We need the post that carries one end of the fixed cover over a dispensing robot's table drive and also stops the table if it overruns. 400 a year.

Datum: the bed's top, midway between its two M5 through threads, which are 20 mm apart across the machine. The bed is 12 mm thick.
- Cover: its end sheet bears 10 mm outside the datum, with M4 screws at 19 mm either side, 28 mm up. Its roof is 46.8 mm up, its side walls 64.8 mm out.
- Buffer: rubber, 6 mm high with a 4 mm long M3 stud, on the centre line 29.5 mm up. Its foot sits 10 mm inside the datum.
- A belt wheel's rim comes to 12 mm inside the datum as the belt is tensioned.

Worst case, 12.7 kg arrives at 600 mm/s and the buffer gives 3 mm: about 1.5 kN peak. Glue mist and dust are about.

The end stop governs, not the cover. 1.5 kN at 29.5 mm is 45 N m, and the screws sit only 10 mm from the tipping edge, so each M5 sees about 2.2 kN. That is well under its preload of roughly 6 kN.

A solid block of 6061 takes this without ribs: 52 mm wide, 20 mm deep, 45 mm high. The depth follows from cover and buffer, and leaves 2 mm to the belt wheel. The height leaves 1.8 mm under the roof.

The M5 holes are counterbored 24 mm from the top, so 30 mm screws clamp 21 mm of block and still reach 9 mm into the bed. Width puts the M4 cover threads at 19 mm outside the counterbores, with 2.2 mm of wall between. The M3 buffer thread lies between the two counterbores.

Outline and counterbores are milled from the top. The three face threads are drilled in a jig, then the block is tumbled and anodised.

CAD program (build123d, mm):

```python
"""Cover support."""

from functools import cache
from build123d import *

DOWN = (0, 0, -1)
FORE = (0, -1, 0)
AFT = (0, 1, 0)
CUT = Mode.SUBTRACT
SIDES = (-1, 1)
PITCH = {3: 0.5, 4: 0.7, 5: 0.8, 6: 1}
TAP_DRILL = {3: 2.5, 4: 3.3, 5: 4.2, 6: 5}
CLEARANCE = {3: 3.4, 4: 4.5, 5: 5.5, 6: 6.6}
COUNTERBORE = {3: 6.5, 4: 8, 5: 9.5, 6: 11}
FLAT_HEAD = 2.24  # ISO 10642, times the thread
BED_TOP = 112
CARRIAGE_LIFT = 26
SADDLE_FLOOR = 7
SUPPORT_W, SUPPORT_T, SUPPORT_TOP, SUPPORT_SCREW_X = 52, 20, 157, 10
Y_BUFFER_Z = BED_TOP + CARRIAGE_LIFT + SADDLE_FLOOR / 2
Y_COVER_SCREW = (19, 140)


def both(half, middle=0):
    return middle - half, middle + half


def block(xs, ys, zs, mode=Mode.ADD):
    with Locations(tuple(sum(span) / 2 for span in (xs, ys, zs))):
        Box(*(abs(b - a) for a, b in (xs, ys, zs)), mode=mode)


def facing(points, way, start=0):
    return Locations(*(Plane(Vector(p) + Vector(way) * start, z_dir=way).location for p in points))


def rod(points, way, d, length, mode=Mode.ADD, start=0):
    with facing(points, way, start):
        Cylinder(d / 2, length, align=(Align.CENTER, Align.CENTER, Align.MIN), mode=mode)


def drill(points, way, d, depth, start=0):
    rod(points, way, d, depth, CUT, start)


def tap(points, way, m, depth):
    """A blind thread, drilled three pitches deeper."""
    drill(points, way, TAP_DRILL[m], depth + 3 * PITCH[m])
    drill(points, way, m, depth)


def clear(points, way, m, depth, counterbore=0, countersink=False):
    drill(points, way, CLEARANCE[m], depth)
    if counterbore:
        drill(points, way, COUNTERBORE[m], counterbore)
    if countersink:
        with facing(points, way):
            Cone(FLAT_HEAD * m / 2, m / 2, (FLAT_HEAD - 1) * m / 2, align=(Align.CENTER, Align.CENTER, Align.MIN), mode=CUT)


@cache
def make_cover_support():
    """Stands on z = 0; its buffer looks along +y."""
    height = SUPPORT_TOP - BED_TOP
    with BuildPart() as part:
        block(both(SUPPORT_W / 2), both(SUPPORT_T / 2), (0, height))
        clear([(s * SUPPORT_SCREW_X, 0, height) for s in SIDES], DOWN, 5, height, height - 21)
        tap([(s * Y_COVER_SCREW[0], -SUPPORT_T / 2, Y_COVER_SCREW[1] - BED_TOP) for s in SIDES], AFT, 4, 8)
        tap([(0, SUPPORT_T / 2, Y_BUFFER_Z - BED_TOP)], FORE, 3, 6)
    return part.part


result = make_cover_support()
```
